This is the rear wall of an oven chamber that heats to 280 °C and is then cooled by a fan. Cold air comes in through it on the left and leaves with the flux fumes on the right.

The chamber is 324 mm wide inside, with steel sheet walls and floor that the rear wall joins. Heights count from the floor's upper face, widths from the centre plane.

- Inlet: a steel duct, 118.4 x 108.4 mm inside, stands on the rear face, centred 85 left and 58.2 up. The air should spread over its whole section.
- Outlet: a round spigot of 99 mm outside and 97.4 inside stands there too, centred 85 right and 58.2 up. A damper disc of 96 mm has to go into it from the chamber.
- Top: a roof gasket, 10 mm wide, lies across the wall 134.2 up and is pressed down by the lid.

The inlet shouldn't throttle the air more than the outlet does. Plan for 2,000 a year.

I make the wall a shallow pan of 0.8 mm stainless 304, laser cut and folded. The steel suits heat and flux, and at 2,000 a year the openings cost only cutting time.

The pan measures 324 x 134.2 mm, so it fits between the chamber's sides. All four edges have 10 mm flanges that point into the chamber. Three of them lie on floor and sides for spot welding; the upper one is the seat of the roof gasket. They stop 2 mm short of the corners so that they fold freely.

The outlet is 97 mm across. The 96 mm disc passes through it, and the spigot's end still stands on solid sheet all round.

Cold air enters through 18 slots of 55 x 9 mm in two columns. They cover 113 x 101 mm, nearly the whole duct. Together they open 8,600 mm² against the outlet's 7,390, so the inlet has the larger area. Webs of 2.5 mm remain between the rows and 3 mm between the columns.

The model, in build123d:

```python
"""Liner back, placed as in the oven: the floor's upper face lies at z = 49.8, and y runs back to the wall's rear face at 277."""

from build123d import *

RIGHT = (1, 0, 0)
FRONT = (0, -1, 0)
UP = (0, 0, 1)
SIDES = (1, -1)
LINER_T = 0.8
LAP = 10
LINER_X, LINER_BACK = 162.8, 277  # outer faces
LINER_FLOOR, LINER_TOP = 49, 189  # the floor's outer face and the roof's inner face
ROOF_BED = 5
RIM_Z = LINER_TOP - ROOF_BED
AIR_Z, DUCT_X, SPIGOT_X = 108, -85, 85  # cold air enters on the left; hot air leaves on the right
AIR_SLOT, AIR_SLOT_PITCH, AIR_SLOTS = (55, 9), (58, 11.5), (2, 9)
OUTLET_D = 97  # the damper's disc goes in through it


def front_plane(y):
    """Sketches read as (x, z); a positive extrusion goes to the front."""
    return Plane.XZ.offset(-y)


def span(u0, u1, v0, v1, mode=Mode.ADD):
    """A rectangle by its edges, in the sketch being built."""
    with Locations(((u0 + u1) / 2, (v0 + v1) / 2)):
        Rectangle(abs(u1 - u0), abs(v1 - v0), mode=mode)


def bent(plane, t, *path):
    """Section of a bent strip. The corners (u, v) follow one face, with the metal on their left; a third number is an inside radius other than t."""
    face = [Vector(c[:2]) for c in path]
    lefts = [Vector(UP).cross(b - a).normalized() for a, b in zip(face, face[1:])]
    other = [p + (m + n) * (t / (1 + m.dot(n))) for p, m, n in zip(face, [lefts[0], *lefts], [*lefts, lefts[-1]])]
    with BuildSketch(plane) as section:
        Polygon(*face, *other[::-1], align=None)
        for k in range(1, len(path) - 1):
            r = path[k][2] if len(path[k]) > 2 else t
            outer, inner = (face[k], other[k]) if lefts[k - 1].cross(lefts[k]).Z > 0 else (other[k], face[k])
            fillet(section.vertices().sort_by_distance(inner)[0], r)
            fillet(section.vertices().sort_by_distance(outer)[0], r + t)
    return section.sketch


def fold(start, end, web, leg, high, t, relief=(2.5, 2.5)):
    """A square flange, inside radius t, on the part being built. start and end lie on the sharp outer corner; web and leg point away from it; the reliefs at the two ends are so many t wide."""
    start, run = Vector(start), Vector(end) - Vector(start)
    along = run.normalized()
    plane = Plane(start, web, Vector(web).cross(Vector(leg)))
    for at, deep, length in ((start, 2 * t, run.length), (start, 2.5 * t, -relief[0] * t), (start + run, 2.5 * t, relief[1] * t)):
        with BuildSketch(Plane(at, plane.x_dir, plane.z_dir)) as room:
            span(0, deep, 0, t)
        extrude(room.sketch, length, dir=along, mode=Mode.SUBTRACT)
    extrude(bent(plane, t, (0, high), (0, 0), (3 * t, 0)), run.length, dir=along)


def rim(plane, wide, long, high, t, edges="NSEW", inset=2.5):
    """Flanges toward +z of the plane, on those edges of a plate that is centred on it; they stop inset x t short of the corners."""
    for name, (a, b) in zip("EWNS", ((1, 0), (-1, 0), (0, 1), (0, -1))):
        if name in edges:
            middle, half = Vector(a * wide / 2, b * long / 2), Vector(b * (wide / 2 - inset * t), a * (long / 2 - inset * t))
            ends = [plane.from_local_coords(middle + half * s) for s in SIDES]
            fold(*ends, plane.x_dir * -a + plane.y_dir * -b, plane.z_dir, high, t, (inset, inset))


t = LINER_T
wide, high, middle = 2 * (LINER_X - t), RIM_Z - LINER_FLOOR - t, (RIM_Z + LINER_FLOOR + t) / 2
with BuildPart() as back:
    with BuildSketch(front_plane(LINER_BACK)):
        with Locations((0, middle)):
            Rectangle(wide, high)
        with Locations((SPIGOT_X, AIR_Z)):
            Circle(OUTLET_D / 2, mode=Mode.SUBTRACT)
        with Locations((DUCT_X, AIR_Z)), GridLocations(*AIR_SLOT_PITCH, *AIR_SLOTS):
            SlotOverall(*AIR_SLOT, mode=Mode.SUBTRACT)
    extrude(amount=t)
    rim(Plane((0, LINER_BACK, middle), RIGHT, FRONT), wide, high, LAP, t)

result = back.part
```
